A welding gun hangs between two cheeks on a pair of short pins and rocks on them by about a degree. Design the pin; both sides are the same. Datum: the outer face of a shim on the cheek, lengths inward.
- Shim 1 mm, then the cheek, 15 mm thick, with a 25 mm hole. Around it are four M5 threads on a 39 mm circle.
- Gun: a plain bush, bore 20 mm, from 24.5 to 36 mm, with a 30 mm collar at its outer end. The pin also limits the gun's side play, to 0.1 mm at each collar.
- Nothing may reach past 36 mm; the transformer is there.
- Load: half of 68 kg, taken three times for jolts, so 1 kN across the pin.
- Both pins are drawn outward by hand to release the gun.
- Weld spatter and damp. 400 a year.

Three diameters do three jobs. A 24.96 mm shank fits the cheek, a 19.96 mm journal runs in the bush, and a 52 mm flange, 6 mm thick, takes the four M5 screws. All are turned in one chucking, so journal and shank share an axis.

The step between them is the side stop. It lies 24.4 mm in, 0.1 mm short of the bush's collar, and picking the shim corrects for the gun's true width.

The journal is 10 mm long and ends at 34.4 mm, clear of the transformer. At 1 kN it presses the bush with 1,000 / (20 × 10) = 5 MPa, and bending is slight on so short a pin.

42CrMo4 gives the journal a tougher surface than mild steel. Zinc keeps rust off the flange, which stays exposed. Every diameter grows toward the flange, so no shoulder holds the pin back once the screws are gone. But the flange offers the hand only a 6 mm rim that lies flat on the shim, too little to shift a pin stuck by damp and spatter. So it has two M5 threads right through it, opposite each other on the 39 mm circle and midway between the screw holes. Two of the pin's own screws, driven in there, press on the shim and jack it loose. Until then grease fills the threads, to keep spatter out. The gun must hang from a hoist first: its weight jams the pins, and it can drop once they are out.

The model, in CadQuery:

```python
"""Pivot pin of the gun. With both pins drawn, the whole gun slides forward from between the cheeks.
z = 0 is the shim's outer face, and inward is -z."""

import cadquery as cq

LEAD_IN = 0.5
SLIP = 0.04
CLEAR = {3: 3.4, 4: 4.5, 5: 5.5, 6: 6.6, 8: 9, 10: 11, 12: 13.5, 16: 17.5, 20: 22}
GUN_HALF = 70
GUN_PLATE = 10
ADAPTER_HALF = 90
CRADLE_T = 15
EQUALISER_BUSH, EQUALISER_COLLAR = (20, 23), (30, 1.5)  # bore and outside; the flange and its thickness, to ISO 3547
EQUALISER_SHANK, EQUALISER_FLANGE, EQUALISER_PCD, EQUALISER_SHIM = 25, (52, 6), 39, 1
SIDE_PLAY = 0.1

reach = ADAPTER_HALF + CRADLE_T + EQUALISER_SHIM - GUN_HALF - GUN_PLATE - EQUALISER_COLLAR[1] - SIDE_PLAY

journal = (
    cq.Workplane("XY", origin=(0, 0, -reach - GUN_PLATE))
    .circle((EQUALISER_BUSH[0] - SLIP) / 2)
    .extrude(GUN_PLATE)
    .faces("<Z")
    .edges()
    .chamfer(LEAD_IN)
)
shank = (
    cq.Workplane("XY", origin=(0, 0, -reach))
    .circle((EQUALISER_SHANK - SLIP) / 2)
    .extrude(reach)
    .faces("<Z")
    .edges()
    .chamfer(LEAD_IN)
)
flange = (
    cq.Workplane("XY")
    .circle(EQUALISER_FLANGE[0] / 2)
    .extrude(EQUALISER_FLANGE[1])
    .faces("<Z or >Z")
    .edges()
    .chamfer(LEAD_IN)
    .faces(">Z")
    .workplane(origin=(0, 0, 0))
    .polarArray(EQUALISER_PCD / 2, 45, 360, 4)
    .hole(CLEAR[5])
    .faces(">Z")
    .workplane(origin=(0, 0, 0))
    .polarArray(EQUALISER_PCD / 2, 0, 360, 2)
    .hole(5)  # M5 threads, to jack a stuck pin off the shim
)

result = flange.union(shank).union(journal)
```
